If the shoulder runs past its working range, a switch has to drop the brakes. You're designing the piece on the arm that works it.

Measure from the shoulder axis, with angles fixed to the arm and anticlockwise seen from the arm's side. The switch's domed plunger, 10 mm across, rides at 136 mm radius. In normal work it sweeps from 15° to 270° and must not be touched. Past either end it has to be pushed in 2 mm within 2.2°; its stroke ends at 3 mm. At rest its tip stands 1 mm off the arm's face. A fixed ring of 117 mm radius lies inside. The arm has three 4.5 mm through holes at 125 mm radius, at 282°, 332° and 344°, reached from its far side. 600 a year, in dust and spatter.

The plunger must stay pressed however far the arm overruns, so the dog fills nearly the whole arc that normal work leaves free: from 270.5° round to 14.5°.

It is 3.5 mm thick. With the tip 1 mm off the face, that pushes the plunger 2.5 mm: 0.5 mm more than it needs, and 0.5 mm short of its end. A 4 mm dog would push it exactly 3 mm, its whole stroke, and leave nothing for tolerance: sheet 0.2 mm over size and 0.1 mm of paint would drive it 0.3 mm past its end and could break the switch. Each end has a 30° ramp, 3 mm high. To push the plunger 2 mm takes 2 / tan 30° = 3.5 mm of travel, which is 1.5° at this radius. With 0.3° of clearance at the start, it trips at about 1.8°.

The ring sector runs from 120 to 141 mm radius, 3 mm clear of the fixed ring, and it covers the plunger's full width. The arm's holes are reached from behind, so I tap the dog M4 and keep screw heads off the track. S235 sheet of 4 mm is laser cut and tapped, then its face toward the switch is ground down to 3.5 mm, the ramps are ground smooth and the piece is painted.

CAD program (build123d, mm):

```python
"""Shoulder dog. The origin is on the shoulder axis; z = 0 is the face toward the switch, and z = 3.5 lies on the arm's face."""

import math
from collections import namedtuple
from build123d import *

RANGE = {"swivel": (-170, 170), "shoulder": (-90, 165), "elbow": (-180, 85), "roll": (-190, 190), "bend": (-130, 110), "twist": (-400, 400)}
CENTRE = (0, 0)
BASE = Location()
DRAFT = 1.5
STOCK = 3
LEAD_IN = 0.5
PITCH = {3: 0.5, 4: 0.7, 5: 0.8, 6: 1, 8: 1.25, 10: 1.5, 12: 1.75}
TAP_DRILL = {3: 2.5, 4: 3.3, 5: 4.2, 6: 5, 8: 6.8, 10: 8.5, 12: 10.2}
CLEAR = {3: 3.4, 4: 4.5, 5: 5.5, 6: 6.6, 8: 9, 10: 11, 12: 13.5}
SUNK = {clear: size for size, clear in CLEAR.items()}  # ISO 10642 heads are 2.24 d across
DRILL_POINT = 0.3  # height of a 118 degree point, in diameters
Flat = namedtuple("Flat", "name way level low high")
Seat = namedtuple("Seat", "name way level at d depth fit cored", defaults=(False, 0))
Slot = namedtuple("Slot", "name way level start end d depth")
Hole = namedtuple("Hole", "name way level points d depth kind frame fine", defaults=("drill", None, None))  # drill, flat, sunk, ream, tap, tap through


def polar(radius, angle, centre=CENTRE):
    return (centre[0] + radius * math.cos(math.radians(angle)), centre[1] + radius * math.sin(math.radians(angle)))


PLUNGER_D = 10
PLUNGER_PUSH = 2.5  # how far the dog pushes it in: it trips at 2, and its stroke ends at 3
DOG_THICK, DOG_LEAD, RAMP_RISE, RAMP_ANGLE = 3.5, 0.3, 3, 30


def dog_span(swept, radius):
    """The angles between which a dog stands: all that its plunger does not sweep within the range."""
    ramp = math.radians(RAMP_ANGLE)
    ahead = PLUNGER_D / 2 * math.tan(ramp / 2) - (RAMP_RISE - PLUNGER_PUSH) / math.tan(ramp)
    margin = math.degrees(ahead / radius) + DOG_LEAD
    return max(swept) + margin, min(swept) + 360 - margin


SHOULDER_TRIP = 105
SHOULDER_TRACK = 136
SHOULDER_DOG = (120, 141)
DOG_SCREWS = [polar(125, angle) for angle in (-16, -28, -78)]
PLANES = {"x": Plane.YZ, "y": Plane.XZ, "z": Plane.XY}
WAYS = {"+x": (1, 0, 0), "-x": (-1, 0, 0), "+y": (0, 1, 0), "-y": (0, -1, 0), "+z": (0, 0, 1), "-z": (0, 0, -1)}
UP = (Align.CENTER, Align.CENTER, Align.MIN)


def point(axis, level, at):
    return {"x": (level, *at), "y": (at[0], level, at[1]), "z": (*at, level)}[axis]


def facing(way, level, at=CENTRE, spin=0):
    """A place on a face, with its z along the way that the face looks."""
    return Plane(point(way[1], level, at), x_dir=PLANES[way[1]].x_dir, z_dir=WAYS[way]).location * Rot(0, 0, spin)


def chain(bends):
    """The sketch inside arcs (start, middle, end) and the lines between them."""
    with BuildSketch() as sketch:
        with BuildLine():
            for (start, middle, end), following in zip(bends, bends[1:] + bends[:1]):
                if math.dist(start, end) > 1e-6:
                    ThreePointArc(start, middle, end)
                if math.dist(end, following[0]) > 1e-6:
                    Line(end, following[0])
        make_face()
    return sketch.sketch


def outline(corners, inset=0):
    """A polygon of corners (u, v) or (u, v, radius); inset moves the sides of an anticlockwise one inward."""
    bends = []
    for before, corner, after in zip(corners[-1:] + corners[:-1], corners, corners[1:] + corners[:1]):
        here = Vector(corner[:2])
        back, on = (Vector(before[:2]) - here).normalized(), (Vector(after[:2]) - here).normalized()
        half, split, turn = math.radians(back.get_angle(on)) / 2, (back + on).normalized(), math.copysign(1, on.cross(back).Z)
        here += split * turn * inset / math.sin(half)
        radius = max(corner[2] - turn * inset, 3 if inset else 0) if len(corner) > 2 else 0
        spots = here + back * radius / math.tan(half), here + split * radius * (1 / math.sin(half) - 1), here + on * radius / math.tan(half)
        bends.append(tuple((p.X, p.Y) for p in spots))
    return chain(bends)


def belted(circles, inset=0):
    """The outline that a belt takes anticlockwise round circles (u, v, radius); it passes behind those of negative radius."""
    circles = [(u, v, r - inset) for u, v, r in circles]
    runs = [math.degrees(math.atan2(b[1] - a[1], b[0] - a[0]) + math.asin((a[2] - b[2]) / math.dist(a[:2], b[:2])))
            for a, b in zip(circles, circles[1:] + circles[:1])]
    bends = []
    for (u, v, r), arrive, leave in zip(circles, runs[-1:] + runs[:-1], runs):
        sweep = (leave - arrive) % 360 - (360 if r < 0 else 0)
        bends.append(tuple(polar(r, arrive + sweep * share - 90, (u, v)) for share in (0, 0.5, 1)))
    return chain(bends)


def sector(inner, outer, start, end):
    angles = start, (start + end) / 2, end
    return chain([tuple(polar(outer, angle) for angle in angles), tuple(polar(inner, angle) for angle in angles[::-1])])


def slab(axis, sketch, start, end, edge=0, draft=DRAFT):
    """A sketch extruded along an axis; it narrows toward the end by the draft, and the end's edge is rounded."""
    with BuildPart() as body:
        face = sketch.face()
        extrude(face if face.normal_at().Z > 0 else -face, abs(end - start), taper=draft)
        if edge:
            fillet(body.faces().sort_by(Axis.Z)[-1].edges(), edge)
    sign = -1 if axis == "y" else 1
    solid = body.part if sign * (end - start) > 0 else body.part.mirror(Plane.XY)
    return PLANES[axis].offset(sign * start).location * solid


def spun(axis, profile, at=CENTRE):
    """A profile of corners (radius, level) or (radius, level, corner radius) revolved about an axis."""
    with BuildPart() as body:
        revolve(Plane.XZ * outline(profile), Axis.Z)
    return facing("+" + axis, 0, at) * body.part


def drill_depth(hole):
    """How deep the drill's full diameter goes."""
    return hole.depth + 2 * PITCH[hole.d] if hole.kind == "tap" else hole.depth


def tap_drill(hole):
    return hole.d - hole.fine if hole.fine else TAP_DRILL[hole.d]


def machine(features):
    """Cuts a table of machined features from the part that is being built."""
    for f in features:
        sign = sum(WAYS[f.way])
        if isinstance(f, Flat):
            corners = [f.low, (f.high[0], f.low[1]), f.high, (f.low[0], f.high[1])]
            add(slab(f.way[1], outline(corners), f.level, f.level + sign * (STOCK + 1), draft=0), mode=Mode.SUBTRACT)
        elif isinstance(f, Slot):
            add(slab(f.way[1], belted([(*f.start, f.d / 2), (*f.end, f.d / 2)]), f.level - sign * f.depth, f.level, draft=0), mode=Mode.SUBTRACT)
        else:
            r = f.d / 2
            if isinstance(f, Seat):
                wall = [(r + LEAD_IN, 0), (r, -LEAD_IN)] if f.fit else [(r, 0)]
                profile, places = [(0, 0), *wall, (r, -f.depth), (0, -f.depth)], [facing(f.way, f.level, f.at)]
            else:
                core, deep = tap_drill(f) / 2 if f.kind == "tap" else r, drill_depth(f)
                below = [(core, -f.depth), (core, -deep)] if f.kind == "tap" else []
                mouth = [(1.12 * SUNK[f.d], 0), (r, r - 1.12 * SUNK[f.d])] if f.kind == "sunk" else [(r, 0)]
                profile = [(0, 0), *mouth, (r, -f.depth), *below, (0, -deep - (0 if f.kind == "flat" else 2 * core * DRILL_POINT))]
                places = [(f.frame or BASE) * facing(f.way, f.level, at) for at in f.points]
            cutter = spun("z", profile)
            with Locations(*places):
                add(cutter, mode=Mode.SUBTRACT)


def pierce(points, d, thick):
    with Locations(*points):
        Cylinder(d / 2, thick, align=UP, mode=Mode.SUBTRACT)


def plate(sketch, thick, holes=(), windows=()):
    """A flat blank with windows and holes (points, diameter)."""
    with BuildPart() as piece:
        extrude(sketch, thick, dir=(0, 0, 1))
        for window in windows:
            extrude(window, thick, dir=(0, 0, 1), mode=Mode.SUBTRACT)
        for points, d in holes:
            pierce(points, d, thick)
    return piece.part


DOG_HOLES = [Hole("screws", "+z", DOG_THICK, DOG_SCREWS, 4, DOG_THICK + 1, "tap through")]
SHOULDER_SPAN = dog_span([SHOULDER_TRIP + end for end in RANGE["shoulder"]], SHOULDER_TRACK)


def shoulder_dog_blank():
    return plate(sector(*SHOULDER_DOG, *SHOULDER_SPAN), DOG_THICK)


blank = shoulder_dog_blank()
span = SHOULDER_SPAN
holes = DOG_HOLES

run = RAMP_RISE / math.tan(math.radians(RAMP_ANGLE))
with BuildPart() as piece:
    add(blank)
    for angle, side in zip(span, (1, -1)):
        wedge = outline([(-side * run, -RAMP_RISE), (2 * side * run, -RAMP_RISE), (-side * run, 2 * RAMP_RISE)])
        add(Rot(0, 0, angle) * slab("x", wedge, 50, 160, draft=0), mode=Mode.SUBTRACT)
    machine(holes)

result = piece.part
```
